The free end of a ball screw needs radial support in a 4 × 9 × 4 mm bearing that can slide as the screw warms, and the same part stops the nut's carrier and closes the left end of a sheet cover. From the screw's axis and the stop face, the bearing starts 1 mm inside and the screw ends at 5.5 mm; the base is 11 mm below, with M3 screws from below at 3.5 and 11 mm inside, 4.5 mm in front and 6.5 mm behind, and 3 mm dowels at 2.5 and 12.5 mm, 1 mm behind. The screws stand 4.5 mm out of the base and the dowels 3.4 mm. The cover, 1.5 mm thick and bent to an outside radius of 3 mm, lies 13 mm above and 11 mm behind, ends 11.3 mm inside and has M2 holes 7.25 mm inside, 4.5 mm below and 6 mm above the axis; the stage's side is at 15 mm, a cheek stands 11.2 mm in front, and 200 are needed yearly.

The part is milled from 6061 as one piece, a block for the bearing with a flange that closes the cover.

The bearing sits in a reamed 9 mm bore, 5.5 mm deep. That is 0.5 mm beyond the bearing, so the outer ring can move as the screw grows and never takes thrust. The bore is blind, which also closes the end of the drive.

The flange is 3.5 mm thick and reaches up and back as far as the cover's outer surface, with a matching 3 mm rounded edge. The cover ends 0.2 mm short of it. In front the flange stops 0.2 mm from the cheek. Two M2 threads in the rear face hold the cover.

Four M3 threads and two reamed holes in the foot fit the base's screws and dowels, which keep the bearing in line with the screw. The plain face toward the carrier is its stop.

The model, in CadQuery:

```python
"""End block, in the stage's coordinates: the screw's axis is at y = 124.5, z = 18, the stop face at x = -27.5, and inside is toward -x."""

from math import radians, tan
import cadquery as cq

LEFT = (-1, 0, 0)
FRONT = (0, -1, 0)
UP = (0, 0, 1)
PITCH = {2: 0.4, 3: 0.5}
DRILL_POINT = 140
LEAD_IN = 0.3
AXIS_Y, AXIS_Z = 124.5, 18
HALF = 42.5
BASE_DEPTH = 135.5
FLOOR_Z = 7
DOWEL_D = 3
HOUSING_REAR = 137
HOUSING_TOP = 32.5
COVER_T = 1.5
COVER_BEND = 1.5
COVER_LEFT = -39
COVER_FRONT = 113.5
BLOCK_X, BLOCK_FRONT, BLOCK_TOP, BLOCK_CHAMFER = 27.5, 117.5, HOUSING_TOP - COVER_T, 1.2
BEARING = (4, 9, 4)  # bore, outside, width


def block(x, y, z):
    """A box between two values on each axis."""
    size = [b - a for a, b in (x, y, z)]
    return cq.Workplane("XY").box(*size, centered=False).translate((x[0], y[0], z[0]))


def turned(*outline):
    """A solid of revolution about z, from (radius, z) corners."""
    return cq.Workplane("XZ").polyline(outline).close().revolve(360, (0, 0, 0), (0, 1, 0))


def drill(body, at, way, mouth, depth, drill_d, drill_depth):
    """Cuts a group of like holes, each with its drill point. Depths count from the mouth."""
    r, core = mouth[-1][0], drill_d / 2
    tip = drill_depth + core / tan(radians(DRILL_POINT / 2))
    cutter = turned((0, 0), *mouth, (r, depth), (core, depth), (core, drill_depth), (0, tip)).val()
    for p in at:
        place = cq.Location(cq.Plane(origin=p, normal=way))
        body = body.cut(cq.Workplane(obj=cutter.moved(place)))
    return body


def tapped(body, at, way, d, depth):
    """Threaded holes, with full thread to the given depth."""
    return drill(body, at, way, [(d / 2, 0)], depth, d - PITCH[d], depth + 1.6 * PITCH[d])


def reamed(body, at, way, d, depth):
    """Reamed holes with a lead-in chamfer, at full size to the given depth."""
    mouth = [(d / 2 + LEAD_IN, 0), (d / 2, LEAD_IN)]
    return drill(body, at, way, mouth, depth, d - 0.2, depth + 0.6)


end_block = (
    block((-HALF, -BLOCK_X), (BLOCK_FRONT, BASE_DEPTH), (FLOOR_Z, BLOCK_TOP))
    .edges(">Y and >Z")
    .chamfer(BLOCK_CHAMFER)
)
flange = (
    block((-HALF, COVER_LEFT), (COVER_FRONT, HOUSING_REAR), (FLOOR_Z, HOUSING_TOP))
    .edges(">Y and >Z")
    .fillet(COVER_BEND + COVER_T)
)
end_block = end_block.union(flange)

# foot threads
end_block = tapped(end_block, [(-x, y, FLOOR_Z) for x in (31, 38.5) for y in (120, 131)], UP, 3, 5.3)
# foot dowels
end_block = reamed(end_block, [(-x, 125.5, FLOOR_Z) for x in (30, 40)], UP, DOWEL_D, 3.6)
# floating bearing seat
end_block = reamed(end_block, [(-BLOCK_X, AXIS_Y, AXIS_Z)], LEFT, BEARING[1], 5.5)
# cover threads
end_block = tapped(end_block, [(-34.75, BASE_DEPTH, z) for z in (13.5, 24)], FRONT, 2, 4.2)

result = end_block
```
